A wheelchair's legs and their cranks sit on the hexagonal ends of hollow shafts. This part closes a shaft's end and keeps the crank or leg from sliding off, while a cable comes out through it.

- Hexagon: 22 mm across flats. The shaft ends 0.5 mm below the face of the crank or leg.
- The shaft has a 10 mm bore and two M4 threads, 10 mm deep, on a 17 mm circle.
- An 8 mm cable leaves the bore and bends away sideways at once.
- On some legs the part lies in a round recess of 36 mm diameter.
- Axial load: 430 N, from the laden chair standing across a 10° slope.
- It gets wet. We need 1,800 a year.

A laser-cut disc of 3 mm S355, zinc plated, does this with no machining.

Its diameter of 32 mm fits the 36 mm recess. The hexagon's corners measure 25.4 mm, so at least 3.3 mm of the disc bears on the face all round. As the shaft ends 0.5 mm lower, the disc clamps the crank or leg and doesn't bottom on the shaft.

The middle opening is a slot of 10 × 16 mm, not a round hole. Its long way stands square to the line of the screws and gives the cable room to bend. Across the screws it stays at the bore's 10 mm, which leaves 1.25 mm of steel beside each 4.5 mm screw hole. The screws carry 215 N each, so that narrow web is enough.

CAD program (FreeCAD, mm):

```python
"""End washer."""

import FreeCAD as App
import Part
from FreeCAD import Vector

LEG_BORE = 10
END_PCD = 17
CLEAR = {3: 3.4, 4: 4.5, 5: 5.5, 6: 6.6, 8: 9, 10: 11}


def oblong(long, wide):
    """A slot along y with full round ends."""
    r = long / 2
    y = wide / 2 - r
    return Part.Face(Part.Wire([
        Part.Arc(Vector(r, y, 0), Vector(0, y + r, 0), Vector(-r, y, 0)).toShape(),
        Part.LineSegment(Vector(-r, y, 0), Vector(-r, -y, 0)).toShape(),
        Part.Arc(Vector(-r, -y, 0), Vector(0, -y - r, 0), Vector(r, -y, 0)).toShape(),
        Part.LineSegment(Vector(r, -y, 0), Vector(r, y, 0)).toShape(),
    ]))


def make_end_washer(d):
    """The cable bends away through its slot."""
    washer = Part.makeCylinder(d / 2, 3)
    washer = washer.cut(oblong(LEG_BORE, LEG_BORE + 6).extrude(Vector(0, 0, 3)))
    for x in (END_PCD / 2, -END_PCD / 2):
        washer = washer.cut(Part.makeCylinder(CLEAR[4] / 2, 5, Vector(x, 0, -1)))
    return washer


result = make_end_washer(32)
Part.show(result)
```
